- Lower half of an insulating block that holds the sprung contacts of a busbar joint. It plugs in from the front.
- Datum: joint middle, z from the casings' front face.
- Contacts: four pairs of copper fingers, each 80 × 18 × 1 mm, lower edge at z = −12, facing sides 5 mm apart, at y = ±7.5, ±22.5. Spring clips 10 mm long, 9.7 mm wide, at x = ±33.
- Both lengths' rails start at x = ±10: channels 10.2 mm wide round each pole, 2.8 mm slots between them, walls up to z = −2.5, outside width 57.2 mm. The wall at y = +28 is 1.5 mm lower.
- Bar ends come to x = ±28; end insulators start at x = ±49.5 between the poles.
- Three control bridges, 0.6 mm thick, below it at y = 0, ±15, with 1.9 mm holes at x = ±4.
- A cap closes it from above.
- It must not fit reversed. 14 kA peak; 20,000 a year.

Between the two rails lie 20 mm where nothing separates the poles, and the contacts must cross them. Each pair of fingers lies in its own trough, 51 mm long and 9.8 mm wide, which enters both rails' channels and bridges the gap. The material is PA6-GF30 V0, moulded: stiff and flame-retardant.

In each trough three spacers, 3.9 mm wide, stand between the fingers. They keep the jaws open until the bars arrive, and apart when a fault pulls the pair together. Openings beyond the troughs let the jaws and their clips through.

Barriers 1.6 mm thick reach 2 mm down into the rails' slots and lengthen the path between poles. Fences outside the rails guide the block on. Keys on this part, short enough to clear the low wall, wouldn't keep a reversed block off. Ending at z = −3.25, they would strike the high wall by only 0.75 mm, but the joint's four M6 screws catch their nuts 9.2 mm before the block is seated and pull with 3.3 kN each, while each key would lap about 1 mm² of the wall and crush at some 0.1 kN.

So the joint's cast cover has to do it. Its designer is asked for two pegs, 4 mm thick and 14 mm long, at x = ±35, y = +40.5, down to z = −14, and the designer of the casings' front plates for 5 mm holes for them on that side only. A reversed block's pegs land on the sheet 14 mm before the seat, 4.8 mm before the screws can catch. Tipped, it can catch two of them, never all four. Until both pieces have this, nothing keeps a reversed block off, and the block mustn't go into production. This part has no keys: it is the same both ways round, and can't be put into its cover wrongly.

Posts of 1.8 mm are staked over the control bridges, so these need no screws.

CAD program (CadQuery, mm):

```python
"""Contact carrier."""

import math

import cadquery as cq

POLES, POLE_PITCH = 4, 15
DRAFT = 1
DEEP_DRAFT = 0.6
DOME_DRAFT = 30
SHUT_OFF = 3  # the lean of the troughs' ends, where the mould's halves meet
PLAY, ROOT_R, CORNER_R = 0.2, 0.4, 0.5  # the play of mouldings, and their radii at roots and in upright corners
RAIL_WALL = 1
CHANNEL_W = 10.2
INSULATOR_X = 49.5
RIB_T = 1.2
BARRIER_T = 1.6
BARRIER_TIP = -4.5
FENCE_T = 1.4
FENCE_TIP = -5.5
LEAD_W = 0.6
PANEL_H = 9.5
CAST_WALL = 1.6
BLOCK_L, BLOCK_W, BLOCK_R, BLOCK_WALL, CARRIER_Z = 112, 61.6, 5, 1.4, 1
CELL_L, TROUGH_L, TROUGH_W, BARRIER_LAP, BARRIER_ROOM = 80.8, 51, 7.6, 6, 1.2
SPACER_X, SPACER_T, SPACER_W, SPACER_H = 23.2, 2, 3.9, 12  # each finger can move 0.55 inward, to the spacers, and 0.3 outward, to its trough's wall
FINGER_FOOT = -12
BRIDGE_T = 0.6
POST_D = 1.8
POST_L = 2.1
POST_PITCH = 8
POST_HEAD_D = 3
POST_HEAD_H = 0.7
RAIL_W = (POLES - 1) * POLE_PITCH + CHANNEL_W + 2 * RAIL_WALL
FENCE_Y = RAIL_W / 2 + PLAY + FENCE_T / 2
CAP_TOP = PANEL_H - CAST_WALL
TROUGH_Z, DECK_Z, CEILING_Z = FINGER_FOOT - PLAY, CARRIER_Z + BLOCK_WALL, CAP_TOP - BLOCK_WALL


def level(z):
    """The plane at that height over the casing's front face."""
    return cq.Workplane("XY", origin=(0, 0, z))


def edges_at(z, x, y):
    """Selects the edges that lie flat at that height, centred within x and y of the middle."""
    return cq.selectors.BoxSelector((-x, -y, z - 0.01), (x, y, z + 0.01))


def rounded(length, width, radius, pitch=1, count=1):
    """Plan of rounded rectangles at the places of the bars across the run."""
    return (
        cq.Sketch()
        .rarray(pitch, POLE_PITCH, count, POLES)
        .rect(length, width)
        .reset()
        .vertices()
        .fillet(radius)
    )


def flare(height):
    """How far a deep wall leans out over that height."""
    return height * math.tan(math.radians(DEEP_DRAFT))


staked = True

depth, deck = TROUGH_Z - RIB_T - CARRIER_Z, TROUGH_L + 2 * RIB_T
start, reach = TROUGH_L / 2 - BARRIER_LAP, INSULATOR_X - BARRIER_ROOM

carrier = level(CARRIER_Z).rect(BLOCK_L, BLOCK_W).extrude(BLOCK_WALL).edges("|Z").fillet(BLOCK_R)

# a cell for each pair of fingers
walls = (
    level(DECK_Z)
    .placeSketch(rounded(CELL_L + 2 * RIB_T, CHANNEL_W + 2 * RIB_T, RIB_T))
    .extrude(CEILING_Z - PLAY - DECK_Z, taper=DEEP_DRAFT)
)
lean = flare(CEILING_Z - CARRIER_Z)
cells = (
    level(CEILING_Z)
    .placeSketch(rounded(CELL_L + 2 * lean, CHANNEL_W + 2 * lean, CORNER_R + lean))
    .extrude(DECK_Z - CEILING_Z, taper=DEEP_DRAFT)
)
carrier = (
    carrier.union(walls)
    .cut(cells)
    .edges(edges_at(DECK_Z, reach, BLOCK_W / 2 - PLAY))
    .fillet(ROOT_R)
)

# troughs carry the fingers across the gap between two rails, and centre them before the bars meet them
troughs = (
    level(CARRIER_Z)
    .rarray(1, POLE_PITCH, 1, POLES)
    .rect(deck, CHANNEL_W - 2 * PLAY)
    .extrude(depth, taper=DEEP_DRAFT)
    .intersect(level(CARRIER_Z).rect(TROUGH_L, BLOCK_W).extrude(depth, taper=SHUT_OFF))
    .edges("|X and <Z")
    .chamfer(LEAD_W)
)

# barriers between the poles
barriers = (
    level(CARRIER_Z)
    .rarray(reach + start, POLE_PITCH, 2, POLES - 1)
    .slot2D(reach - start, BARRIER_T)
    .extrude(BARRIER_TIP - CARRIER_Z, taper=DRAFT)
)

# two fences astride the rail
fences = (
    level(CARRIER_Z)
    .rarray(1, 2 * FENCE_Y, 1, 2)
    .rect(2 * reach, FENCE_T)
    .extrude(FENCE_TIP - CARRIER_Z, taper=DRAFT)
    .edges(edges_at(FENCE_TIP, start, FENCE_Y))
    .chamfer(LEAD_W)
)
carrier = (
    carrier.union(troughs)
    .union(barriers)
    .union(fences)
    .edges(edges_at(CARRIER_Z, reach + PLAY, BLOCK_W / 2 - PLAY))
    .fillet(ROOT_R)
)

# openings for the fingers' ends and their springs
opening_h = BLOCK_WALL + 2 * ROOT_R
lean = flare(opening_h)
openings = rounded(
    (CELL_L - deck) / 2 + 2 * lean, CHANNEL_W + 2 * lean, CORNER_R + lean, (CELL_L + deck) / 2, 2
)
carrier = carrier.cut(
    level(CARRIER_Z + opening_h).placeSketch(openings).extrude(-opening_h, taper=DEEP_DRAFT)
)
lean = flare(DECK_Z - TROUGH_Z)
carrier = carrier.cut(
    level(DECK_Z)
    .rarray(1, POLE_PITCH, 1, POLES)
    .rect(deck + 2 * lean, TROUGH_W + 2 * lean)
    .extrude(TROUGH_Z - DECK_Z, taper=DEEP_DRAFT)
)

# spacers keep each pair open for the bars, and apart under a fault's pull
spacers = (
    level(TROUGH_Z)
    .rarray(SPACER_X, POLE_PITCH, 3, POLES)
    .rect(SPACER_T, SPACER_W)
    .extrude(SPACER_H, taper=DEEP_DRAFT)
)
carrier = (
    carrier.union(spacers)
    .edges(edges_at(TROUGH_Z, SPACER_X + SPACER_T / 2 + PLAY, BLOCK_W / 2))
    .fillet(ROOT_R)
)

# posts, staked over the bus bridges
posts = (
    level(CARRIER_Z)
    .rarray(POST_PITCH, POLE_PITCH, 2, POLES - 1)
    .circle(POST_D / 2)
    .extrude(-BRIDGE_T if staked else -POST_L)
)
carrier = (
    carrier.union(posts)
    .edges(edges_at(CARRIER_Z, POST_PITCH, BLOCK_W / 2))
    .edges("%CIRCLE")
    .fillet(PLAY)
)
if staked:
    carrier = carrier.union(
        level(CARRIER_Z - BRIDGE_T)
        .rarray(POST_PITCH, POLE_PITCH, 2, POLES - 1)
        .circle(POST_HEAD_D / 2)
        .extrude(-POST_HEAD_H, taper=DOME_DRAFT)
    )

result = carrier
```
